The robot's forearm lengthens by 250 mm. This is its moving member, between a piston at the back and the wrist at the front.

Measure from the piston's shoulder, forward. The member slides in a plastic bush with a round bore of 40.2 mm. The piston's spigot, 20 mm long, will be turned to your bore and has four M3 threads 10 mm from the shoulder, at 45° to the vertical. In front, the wrist's sleeve slides over the member from 333 mm on, with four M3 clearance holes at 342 mm, also at 45°. A motor 32 mm across reaches back inside from 351 to 251 mm, and its 40 mm gearhead starts at 351 mm. The motor's 4 mm lead leaves sideways at 340 mm and is already attached when the wrist goes on.

Worst loads are 50 Nm of bending at the bush and 20 Nm of twist. One a year.

A round member in a round bush, hollow for a motor: drawn tube does it, sawn to length. I take 40 x 3 mm aluminium 6061. It runs in the bush with 0.2 mm of play, and its 34 mm bore leaves 1 mm round the motor.

Bending isn't critical. The section modulus is 3,000 mm³, so 50 Nm gives 17 MPa at the bush. The 3 mm wall is wanted for the threads: the wrist's four M3 screws are tapped straight into it, six turns each. They share the 20 Nm as 250 N apiece. At the back, four clearance holes let screws into the piston's spigot.

The length is 350 mm, which stops 1 mm short of the gearhead. The motor's lead can't be threaded through a closed hole once it is attached. A slot 7 mm wide, open at the front end, lets it slide in as the wrist goes on. The slot is on the side, where vertical bending stresses the tube least.

The part in CadQuery (millimetres):

```python
"""Inner tube. z runs forward, with the piston's shoulder at z = 90, and x points up. The roll motor's lead slides into the slot in its end as the wrist goes on."""

import math
import cadquery as cq

CLEARANCE = {2.5: 2.9, 3: 3.4, 4: 4.5, 5: 5.5, 6: 6.6, 8: 9.0}
GROMMET_D = 7
INNER_TUBE, INNER_F = (40, 3), (90, 440)
BARREL_F = (423, 474)
BARREL_CABLE_F = 430


def polar(r, angle):
    return r * math.cos(math.radians(angle)), r * math.sin(math.radians(angle))


def around(r, z, angles):
    """Places on a cylinder, looking outward."""
    return [cq.Plane(origin=(*polar(r, a), z), xDir=(0, 0, 1), normal=(*polar(1, a), 0)) for a in angles]


def holes(body, size, places, depth):
    """Holes of a diameter down from each place."""
    for place in places:
        body = body.cut(cq.Workplane(place).circle(size / 2).extrude(-depth))
    return body


def tube(outside, wall, z0, z1):
    return cq.Workplane("XY", origin=(0, 0, z0)).circle(outside / 2).circle(outside / 2 - wall).extrude(z1 - z0)


END_SCREWS = (45, 135, 225, 315)
INNER_SCREW_F = INNER_F[0] + 10
BARREL_SCREW_F = (INNER_F[1] - 8, BARREL_F[1] - 8)

d, wall = INNER_TUBE
piece = tube(d, wall, *INNER_F)
piece = holes(piece, CLEARANCE[3], around(d / 2, INNER_SCREW_F, END_SCREWS), wall + 1)
piece = holes(piece, 3, around(d / 2, BARREL_SCREW_F[0], END_SCREWS), wall + 1)
slot = (
    cq.Workplane("XZ", origin=(0, d / 2, INNER_F[1]))
    .slot2D(2 * (INNER_F[1] - BARREL_CABLE_F) + GROMMET_D, GROMMET_D, 90)
    .extrude(wall + 1)
)

result = piece.cut(slot)
```
